This link joins a robot's elbow to its wrist. Origin on the elbow axis (A3, along y); x ahead, y left, z up, mm.

- Elbow reducer: face y = -120, spigot 295, 24 M10 on 320; peak 12.5 kNm; oil behind it.
- Elbow motor: flange y = 84, spigot 180, four M12 on 215.
- Two wrist motors: rear face x = -200, at z = 42 and -124, spigot 110, four M8 on 145. Their shafts run forward inside, through a steady at x = 450.
- Wrist: face x = 762, centre z = -41, spigot 236, 12 M10 on 221. It weighs 100 kg and carries 210 kg at x = 1,415.
- A third motor, 126 square, enters with the wrist and reaches back to x = 522. Its plugs must be reached from the left.
- Two end buffers, radius 216 from A3, 33° above and 9° below x, y = -136: 180 kN each.
- Yearly need: 2,000.

Shafts and a motor run inside, so the link is a closed hollow beam: ductile iron, sand-cast round a core, with 9 mm walls and 2° of draft. The lower right flank lies 2.5 mm back as far as x = 560, to pass the arm that carries the elbow, so its wall is only 6.5 mm. At x = 340 the static moment is about 2.9 kNm, which gives only 6 to 7 MPa in a rounded section about 266 mm high and 207 wide.

The ends are thicker because of their threads. The rear wall is 24 mm, so the motors' M8 holes stay blind. The front ring is 34 mm deep and takes M10 threads 25 mm long. Its 200 mm opening lets the third motor in.

A window of 134 × 76 mm on the left, at x = 476, gives access to that motor's plugs and to the steady's screw. At the elbow a separate round room holds the reducer's oil.

The buffers sit on a curved block cast onto the right flank, just ahead of the reducer. The seats of reducer, motors and wrist are milled from 4 mm of stock.

The part in FreeCAD (millimetres):

```python
"""Forearm."""

import math
import FreeCAD as App
import Part
from FreeCAD import Vector


def pos(x, y=0, z=0):
    return App.Placement(Vector(x, y, z), App.Rotation())


def turn(axis, angle):
    return App.Placement(Vector(0, 0, 0), App.Rotation(axis, angle))


X, Y, Z = Vector(1, 0, 0), Vector(0, 1, 0), Vector(0, 0, 1)
ARM_DROP = 41
UP, DOWN = App.Placement(), turn(X, 180)
AHEAD, BACK = turn(Y, 90), turn(Y, -90)
LEFT, RIGHT = turn(X, -90), turn(X, 90)
DRAFT = 2  # to both sides of each casting's parting line
ARM_ROWS = [  # x, bottom, top, left, right
    (-204, -210, 152, 80, 88, 6, 6), (-130, -208, 156, 80, 92, 6, 6), (0, -198, 167, 80, 100, 6, 5), (150, -187, 140, 82, 104, 5, 4.5),
    (340, -168, 98, 98, 109, 3.2, 3.2), (540, -159, 80, 115, 116, 2.35, 2.35), (700, -163, 81, 122, 122, 2.08, 2.08), (769, -163, 81, 122, 122, 2.07, 2.07)]
PITCH = {3: 0.5, 4: 0.7, 5: 0.8, 6: 1, 8: 1.25, 10: 1.5, 12: 1.75, 16: 2, 20: 2.5}
STOCK, LEAD_IN, DRILL_POINT = 4, 0.6, 118  # machining stock on castings; chamfer at bores and shaft ends; point of a twist drill
PILOT_PLAY = 0.12


class Holes:
    """Like holes. Each place lies in a mouth, with z pointing out of it."""

    def __init__(self, places, d, depth, kind, thread=0, thread_depth=0):
        self.places = places
        self.d = d
        self.depth = depth
        self.kind = kind  # drill, ream, tap, flat or notch
        self.thread = thread
        self.thread_depth = thread_depth


class Seat:
    """A milled round face or bore: all within d is cut away from its floor up to `high`. A bore has a lead-in at `mouth`."""

    def __init__(self, name, place, d, high, mouth=0):
        self.name = name
        self.place = place
        self.d = d
        self.high = high
        self.mouth = mouth


class Flat:
    """A milled face of length by width."""

    def __init__(self, name, place, length, width, high, radius=12):
        self.name = name
        self.place = place
        self.length = length
        self.width = width
        self.high = high
        self.radius = radius


def tapped(places, m, depth, pitch=None, drilled=None):
    pitch = pitch or PITCH[m]
    return Holes(places, round(m - pitch + 0.01, 1), drilled or depth + 3 * pitch, "tap", m, depth)


def ring(place, circle, count, first=0):
    """Places on a pitch circle: so many evenly spaced from `first`."""
    angles = [math.radians(first + 360 * k / count) for k in range(count)]
    return [place * pos(circle / 2 * math.cos(a), circle / 2 * math.sin(a)) for a in angles]


def grid(place, length, width=0):
    return [place * pos(x, y) for x in sorted({-length / 2, length / 2}) for y in sorted({-width / 2, width / 2})]


def corners(x0, x1, y0, y1, radius):
    return [(x0, y0, radius), (x1, y0, radius), (x1, y1, radius), (x0, y1, radius)]


def centred(size, radius):
    return corners(-size[0] / 2, size[0] / 2, -size[1] / 2, size[1] / 2, radius)


def lifted(places, z):
    return [p * pos(0, 0, z) for p in places]


def port(places, m, depth, drilled=None):
    """A spot-faced fine thread for an oil plug (M12) or a zeroing gauge (M8)."""
    return [Holes(lifted(places, 8), m + 8, 8, "flat"), tapped(places, m, depth, {8: 1, 12: 1.5}[m], drilled)]


def notches(*places):
    """Zeroing notches: the cone of a drill's point."""
    return Holes(list(places), 6, 0.4, "notch")


MODULE = 2
MAIN_MOTOR_SPIGOT, MAIN_MOTOR_CIRCLE = 180, 215  # IEC 60072 flange FF215
WRIST_MOTOR_SPIGOT, WRIST_MOTOR_CIRCLE = 110, 145
A3_REDUCER_SPIGOT, A3_REDUCER_CIRCLE, A3_REDUCER_SCREWS = 295, 320, 24
LONG_GEAR_END = 155
PINION_END = 49  # how far the pinion's end lies behind the reducer's flange face
CLAMP_PITCH = 50
A3_FACE = 120
A3_NOTCH = pos(0, -158, 185) * RIGHT  # in a rib on the forearm's elbow
ARM_REAR = -200
ARM_FRONT = 762
ARM_WALL, WRIST_PILOT = 9, 236
SHAFT_PINION_TEETH, WHEEL_TEETH = 18, 65
SHAFT_OFFSET = MODULE * (SHAFT_PINION_TEETH + WHEEL_TEETH) / 2
A3_PLACE = pos(0, -A3_FACE) * RIGHT
A3_MOTOR = A3_PLACE * pos(0, 0, -PINION_END - LONG_GEAR_END)
A4_MOTOR, A5_MOTOR = [pos(ARM_REAR, 0, -ARM_DROP + s * SHAFT_OFFSET) * AHEAD for s in (1, -1)]
ARM_END = pos(ARM_FRONT, 0, -ARM_DROP) * AHEAD
WRIST_SCREWS, WRIST_DOWEL = ring(UP, 221, 12, 15), pos(0, 109)
A3_STOP_RADIUS = 216
A3_STOP_Y = 136
A3_BUFFERS = [turn(Y, angle) * pos(A3_STOP_RADIUS, -A3_STOP_Y) * way for angle, way in ((-33, UP), (9, DOWN))]
HATCH = pos(476, 120, -ARM_DROP) * LEFT  # over the plugs of the A6 motor and the screw of the steady
HATCH_SIZE, HATCH_HOLES = (180, 116), grid(UP, 156, 92) + grid(UP, 0, 92)
HATCH_WINDOW = centred((134, 76), 16)
ARM_CLAMPS = [pos(x, -10, z) * turn(Z, 115) for x, z in ((300, 114), (440, 94))]
ARM_CLIPS = [pos(x, 84, 112) * LEFT for x in (135, -135)]
LOAD_PADS = [pos(-173, 0, 178), pos(207, 0, 165)]
ARM_PLUG = pos(0, -80, 172)
CORE_CAP, CORE_CAP_D = pos(-171, -90, 108) * RIGHT, 24  # shuts the hole that the core sand is blown out of; it stands clear of the elbow's fillet
RELIEF, RELIEF_DEPTH = [(0, 0), (560, -162), (560, -230), (0, -230)], 2.5  # the flank that passes the link arm lies back, under a crease
STEADY_FOOT = -20
STEADY = pos(450, 0, -ARM_DROP) * AHEAD
STEADY_SEAT = pos(0, STEADY_FOOT) * LEFT
STEADY_DOWELS = grid(UP, 25)
ARM_SEATS = [
    Seat("A3 reducer face", A3_PLACE, 356, STOCK + 1),
    Seat("A3 reducer pilot", A3_PLACE * pos(0, 0, -16), A3_REDUCER_SPIGOT + PILOT_PLAY, 17, 16),
    Seat("stem seal seat", pos(0, -25) * RIGHT, 52, 12, 11),
    Flat("A3 motor face", A3_MOTOR * DOWN, 216, 216, STOCK + 1),
    Seat("A3 motor pilot", A3_MOTOR * pos(0, 0, 5) * DOWN, MAIN_MOTOR_SPIGOT + PILOT_PLAY, 6, 5),
    Flat("hatch face", HATCH, HATCH_SIZE[0] + 20, HATCH_SIZE[1] + 20, STOCK + 1),
    Flat("steady seat", STEADY * STEADY_SEAT, 42, 44, STOCK + 1, 10),
    Flat("rear face", pos(ARM_REAR, 0, -20) * BACK, 410, 200, STOCK + 1),
    *(Seat("wrist motor pilot", place * pos(0, 0, 5) * DOWN, WRIST_MOTOR_SPIGOT + PILOT_PLAY, 6, 5) for place in (A4_MOTOR, A5_MOTOR)),
    Seat("front face", ARM_END * pos(0, 0, 3), 256, STOCK + 1),
    Seat("wrist pilot", ARM_END, WRIST_PILOT, 4, 3),
    *(Flat("load pad", place, 64, 150, STOCK + 1) for place in LOAD_PADS),
    *(Flat("clamp pad", App.Placement(place.Base, App.Rotation()), 70, 110, STOCK + 1) for place in ARM_CLAMPS),
    *(Seat("clip boss", place, 34, STOCK + 1) for place in ARM_CLIPS),
]
ARM_HOLES = [
    tapped(ring(A3_PLACE, A3_REDUCER_CIRCLE, A3_REDUCER_SCREWS, 7.5), 10, 19),
    tapped(ring(A3_MOTOR * DOWN, MAIN_MOTOR_CIRCLE, 4, 45), 12, 22),
    tapped([p for place in (A4_MOTOR, A5_MOTOR) for p in ring(place * DOWN, WRIST_MOTOR_CIRCLE, 4, 45)], 8, 16),
    tapped([ARM_END * p for p in WRIST_SCREWS], 10, 25), Holes([ARM_END * WRIST_DOWEL], 6, 10, "ream"),
    tapped([HATCH * p for p in HATCH_HOLES] + ARM_CLIPS, 6, 11), tapped(A3_BUFFERS, 10, 16), notches(A3_NOTCH),
    tapped([STEADY * STEADY_SEAT], 10, 21), Holes([STEADY * STEADY_SEAT * p for p in STEADY_DOWELS], 6, 10, "ream"),
    tapped([p for place in LOAD_PADS for p in grid(place, 0, 80)], 10, 16),
    tapped([p for place in ARM_CLAMPS for p in grid(place, CLAMP_PITCH)], 6, 11, drilled=12.6),
    *port([ARM_PLUG], 12, 14, 32), Holes([CORE_CAP], CORE_CAP_D, 22, "drill"),
]


def spline(points, start, end):
    """A cubic curve through points at parameters 0, 1, 2..., with its derivatives at both ends."""
    last = len(points) - 1
    slopes, factors = [start], [0]
    for k in range(1, last):
        factors.append(1 / (4 - factors[-1]))
        slopes.append(((points[k + 1] - points[k - 1]) * 3 - slopes[-1]) * factors[-1])
    slopes.append(end)
    for k in range(last - 1, 0, -1):
        slopes[k] = slopes[k] - slopes[k + 1] * factors[k]
    after = [p + s * (1 / 3) for p, s in zip(points, slopes)]
    before = [p - s * (1 / 3) for p, s in zip(points, slopes)]
    poles = [points[0], after[0], *(after[k] * 2 - before[k + 1] for k in range(1, last)), before[-1], points[-1]]
    curve = Part.BSplineCurve()
    curve.buildFromPolesMultsKnots(poles, [4] + [1] * (last - 1) + [4], [float(k) for k in range(last + 1)], False, 3)
    return curve.toShape()


def section(x, z0, z1, below, above, n_below, n_above, draft=DRAFT):
    """A rounded outline across X, widest at y = 0, with draft to both sides. Fullness 2 is an ellipse, 6 nearly square."""
    z, half, edges = (z0 + z1) / 2, (z1 - z0) / 2, []
    for high, power in ((above, n_above), (-below, n_below)):
        lean = min(math.tan(math.radians(draft)) * abs(high), 0.6 * half)
        turns = [k * math.pi / 400 for k in range(401)]
        rise = [abs(math.sin(t)) ** (2 / power) if 0 < k < 400 else 0 for k, t in enumerate(turns)]
        fine = [Vector(x, -high * r, z + (half - lean * r) * math.copysign(abs(math.cos(t)) ** (2 / power), math.cos(t))) for t, r in zip(turns, rise)]
        run = [0]
        for a, b in zip(fine, fine[1:]):
            run.append(run[-1] + (b - a).Length)
        points, i = [fine[0]], 0
        for k in range(1, 16):
            s = run[-1] * k / 16
            while run[i + 1] <= s:
                i += 1
            points.append(fine[i] + (fine[i + 1] - fine[i]) * ((s - run[i]) / (run[i + 1] - run[i])))
        points.append(fine[-1])
        start, end = [Vector(0, -way * high, -lean).normalize() * (run[-1] / 16) for way in (1, -1)]
        edges.append(spline(points, start, end))
    return Part.Wire(edges)


def even(rows, count):
    """Rows at even steps, on curves that pass through the given ones and never overshoot them."""
    steps = [math.hypot(b[0] - a[0], max(abs(v - u) for u, v in zip(a[1:5], b[1:5]))) for a, b in zip(rows, rows[1:])]
    rates = [[(v - u) / h for u, v in zip(a, b)] for a, b, h in zip(rows, rows[1:], steps)]
    slopes = [rates[0], *([2 * p * q / (p + q) if p * q > 0 else 0 for p, q in zip(a, b)] for a, b in zip(rates, rates[1:])), rates[-1]]
    out = []
    for i in range(count):
        s, k = i * sum(steps) / (count - 1), 0
        while k < len(steps) - 1 and s > steps[k]:
            s, k = s - steps[k], k + 1
        t, h = s / steps[k], steps[k]
        out.append([(1 + 2 * t) * (1 - t) ** 2 * a + t * (1 - t) ** 2 * h * p + t * t * (3 - 2 * t) * b + t * t * (t - 1) * h * q
                    for a, b, p, q in zip(rows[k], rows[k + 1], slopes[k], slopes[k + 1])])
    return out


def lofted(rows, count):
    """A smooth body through rows, along x."""
    rows = even(rows, count)
    near = [(rows[max(k - 1, 0)], rows[min(k + 1, count - 1)]) for k in range(count)]
    steep = [min(math.hypot(1, max(abs(b[1] - a[1]), abs(b[2] - a[2])) / (b[0] - a[0])), 4) for a, b in near]
    return Part.makeLoft([section(*r, DRAFT * s) for r, s in zip(rows, steep)], True, False, False, 8)


def inset(rows, wall):
    """The rows of the room that a wall leaves."""
    return [(x, z0 + wall, z1 - wall, below - wall, above - wall, *n) for x, z0, z1, below, above, *n in rows]


def rod(place, d, z0, z1, d1=None):
    """A cylinder, or a cone to d1, along the z axis of a place."""
    body = Part.makeCone(d / 2, d1 / 2, z1 - z0) if d1 else Part.makeCylinder(d / 2, z1 - z0)
    body.Placement = place * pos(0, 0, z0)
    return body


def outline(points, place=UP):
    """A face in the x-y plane of a place, through corners (x, y), or (x, y, fillet radius)."""
    spots = [place.multVec(Vector(p[0], p[1], 0)) for p in points]
    bends = []
    for p, before, spot, after in zip(points, spots[-1:] + spots[:-1], spots, spots[1:] + spots[:1]):
        if len(p) == 2:
            bends.append([spot])
            continue
        radius = p[2]
        u, v = (before - spot).normalize(), (after - spot).normalize()
        half = u.getAngle(v) / 2
        reach = radius / math.tan(half)
        middle = (u + v).normalize() * (radius / math.sin(half) - radius)
        bends.append([spot + u * reach, spot + middle, spot + v * reach])
    edges = []
    for bend, following in zip(bends, bends[1:] + bends[:1]):
        if len(bend) == 3:
            edges.append(Part.Arc(*bend).toShape())
        edges.append(Part.LineSegment(bend[-1], following[0]).toShape())
    return Part.Face(Part.Wire(edges))


def spun(points, place=UP):
    """A body of revolution about the z axis of a place, from corners (radius, z)."""
    body = outline(points, place * RIGHT).revolve(place.Base, place.Rotation.multVec(Z), 360)
    if body.Volume < 0:
        body.reverse()
    return body


def prism(points, place, z0, z1):
    """An outline in the x-y plane of a place, drawn out from z0 to z1."""
    return outline(points, place * pos(0, 0, z0)).extrude(place.Rotation.multVec(Vector(0, 0, z1 - z0)))


def pad(x0, x1, y0, y1, z0, z1, radius, place=UP):
    """A rounded block that is widest at z = 0, or at its end nearest to that, and has draft away from there."""
    levels = sorted({z0, z1, min(max(0, z0), z1)})
    leans = [(abs(z) - min(map(abs, levels))) * math.tan(math.radians(DRAFT)) for z in levels]
    wires = [outline(corners(x0 + s, x1 - s, y0 + s, y1 - s, radius), place * pos(0, 0, z)).OuterWire for z, s in zip(levels, leans)]
    return Part.makeLoft(wires, True, True)


def polar(radius, angle):
    return radius * math.cos(math.radians(angle)), radius * math.sin(math.radians(angle))


def cuts(features):
    """What the cutters take away for seats, flats and holes; drilled holes end in the cone of their drill."""
    solids = []
    for f in features:
        if isinstance(f, Flat):
            solids.append(prism(centred((f.length, f.width), f.radius), f.place, 0, f.high))
        elif isinstance(f, Seat):
            r = f.d / 2
            wall = [(r, f.mouth - LEAD_IN), (r + LEAD_IN + 0.2, f.mouth + 0.2), (r, f.mouth + 0.2)] if f.mouth else []
            solids.append(spun([(0, 0), (r, 0), *wall, (r, f.high), (0, f.high)], f.place))
        else:
            thread = [(f.d / 2, -f.thread_depth), (f.thread / 2, -f.thread_depth)] if f.thread else []
            if f.kind == "ream":
                pilot = round(f.d - 0.3, 1)
                floor = [(0, -f.depth - 1), (pilot / 2, -f.depth - 1), (pilot / 2, -f.depth)]
            elif f.kind == "flat":
                floor = [(0, -f.depth)]
            else:
                floor = [(0, -f.depth - f.d / 2 / math.tan(math.radians(DRILL_POINT / 2)))]
            drill = [*floor, (f.d / 2, -f.depth), *thread, ((f.thread or f.d) / 2, 0.5), (0, 0.5)]
            solids += [spun(drill, place) for place in f.places]
    return solids


def fused(first, *others):
    for other in others:
        first = first.fuse(other)
    return first


def blended(first, *bosses):
    """A body with each (boss, radius) joined on, and a fillet round the foot of the boss."""
    for boss, radius in bosses:
        whole, skins = first.fuse(boss).Solids[0], (first.Shells[0], boss.Shells[0])
        foot = []
        for edge in whole.Edges:
            if edge.Length < 1e-6:
                continue
            start, end = edge.ParameterRange
            spot = Part.Vertex(edge.valueAt(start + 0.4 * (end - start)))
            if all(skin.distToShape(spot)[0] < 0.01 for skin in skins):
                foot.append(edge)
        first = whole.makeFillet(radius, foot).Solids[0]
    return first


def less(first, *others):
    return first.cut(list(others))


def arm_body():
    beam = lofted(ARM_ROWS, 24)
    elbow = spun([(0, -30), (150, -30), (177, 0, 10), (173, A3_FACE + STOCK), (0, A3_FACE + STOCK)], RIGHT)
    motor_pad = pad(-101, 101, -101, 101, 40, 84 + STOCK, 26, LEFT)
    hatch = pad(-HATCH_SIZE[0] / 2 - 4, HATCH_SIZE[0] / 2 + 4, -62, 62, 40, HATCH.Base.y + STOCK, 16, HATCH * pos(0, 0, -HATCH.Base.y))
    notch_rib = prism([(-96, 165), (-108, 191, 10), (A3_NOTCH.Base.y, 191), (A3_NOTCH.Base.y, 179), (-A3_FACE, 179), (-A3_FACE, 165)], turn(Vector(1, 1, 1), 120), -11, 11)
    stop = prism([polar(190, 33), (*polar(242, 33), 4), (*polar(246, 12), 100), (*polar(242, -9), 4), polar(190, -9), polar(195, 12)], RIGHT, 30, 161)
    load_pads = [pad(p.Base.x - 24, p.Base.x + 24, 100, p.Base.z + STOCK, -58, 58, 5, RIGHT) for p in LOAD_PADS]
    clamp_pads = [pad(p.Base.x - 27, p.Base.x + 27, 50, p.Base.z + STOCK, -30, 50, 4, RIGHT) for p in ARM_CLAMPS]
    clip_bosses = [rod(place, 30, -44, STOCK, 22) for place in ARM_CLIPS]
    relief = less(prism(RELIEF, RIGHT, 24, 130), lofted(inset(ARM_ROWS, RELIEF_DEPTH), 24), rod(RIGHT, 388, 0, 140))
    return fused(less(blended(beam, (elbow, 12), (hatch, 10)), relief), rod(CORE_CAP, 39, -20, 0, 37), motor_pad, stop, notch_rib, *load_pads, *clamp_pads, *clip_bosses)


def arm_rooms():
    rows = inset(ARM_ROWS, ARM_WALL)
    hollow = less(lofted([(ARM_REAR + 24, *rows[0][1:]), *rows[1:-1], (ARM_FRONT - 34, *rows[-1][1:])], 20),
                  rod(RIGHT, 320, 22.5, 140, 350), prism(corners(-94, 94, -94, 94, 20), LEFT, 54, 100), prism(centred((38, 22), 4), STEADY * STEADY_SEAT, -100, STOCK))
    reducer_room = spun([(0, 20), (144, 20), (144, -84, 12), (21, -84), (21, -110), (0, -110)], A3_PLACE)
    motor_holes = [rod(A3_MOTOR, 140, -30, 40), *(rod(place, 90, -30, 34) for place in (A4_MOTOR, A5_MOTOR))]
    hatch = prism(HATCH_WINDOW, HATCH, -50, 30)
    return [hollow, reducer_room, *motor_holes, hatch, rod(ARM_END, 200, -45, 40)]


arm = less(arm_body(), *arm_rooms())
arm = less(arm, *cuts(ARM_SEATS))
arm = less(arm, *cuts(ARM_HOLES))

result = arm
Part.show(result)
```
